A round cover has to stand clear of a bearing barrel, on four small supports. From the link's face, the barrel's foot ends at 6 mm and the cover's underside must sit at 42 mm. The supports stand on a 47 mm circle, round a barrel of 38 mm diameter. One M4 screw runs through the cover, each support and the foot, and is tightened to about 2 kN. The cover also locates the bearings, so it must sit parallel to the foot. At 42 mm it leaves their outer rings 0.1 mm of end play, and it must not pinch them. They are in plain view, indoors. Four to a joint and six joints make 24 a year.

The length is the gap, 42 − 6 = 36 mm. The four in a joint must be equal, because the cover tilts if one is long. Nor may they be short, because 0.1 mm less uses up the bearings' end play. All 24 are cut and faced against the same lathe stop, set for 36.0 to 36.1 mm.

The outside is the surface of drawn 7 mm C360 brass bar, which needs no turning and doesn't rust in view. It leaves 1 mm to the barrel. Brass also drills cleanly, which helps with a hole this long and thin.

The bore is 4.2 mm, so the screw centres the pillar within 0.1 mm and no separate locating step is needed. Small 0.3 mm chamfers at both ends, inside and out, keep burrs off the seating faces. They leave a ring of 14 mm², and 2 kN of screw force presses on it with 142 MPa, below the 170 MPa or more at which half-hard brass yields.

The part in build123d (millimetres):

```python
"""Hub pillar. z = 0 is its end on the barrel's foot, 6 mm out from the link's face."""

import functools
from build123d import *

HUB_L = 42
HUB_FOOT = 6
PILLAR_D = 7
piece = functools.cache


def outline(*points):
    """A polygon through the points, whichever way round they run."""
    area = sum(a[0] * b[1] - a[1] * b[0] for a, b in zip(points, points[1:] + points[:1]))
    with BuildSketch() as sketch:
        Polygon(*(points if area > 0 else points[::-1]), align=None)
    return sketch.sketch


def turned(*points):
    """Revolves a half section, given as (diameter, z), about Z."""
    revolve(Plane.XZ * outline(*[(d / 2, z) for d, z in points]), Axis.Z)


def sleeve(d, bore, length, edge=0.3):
    with BuildPart() as part:
        turned((bore + 2 * edge, 0), (d - 2 * edge, 0), (d, edge), (d, length - edge), (d - 2 * edge, length), (bore + 2 * edge, length), (bore, length - edge), (bore, edge))
    return part.part


@piece
def make_hub_pillar():
    return sleeve(PILLAR_D, 4.2, HUB_L - HUB_FOOT)


result = make_hub_pillar()
```
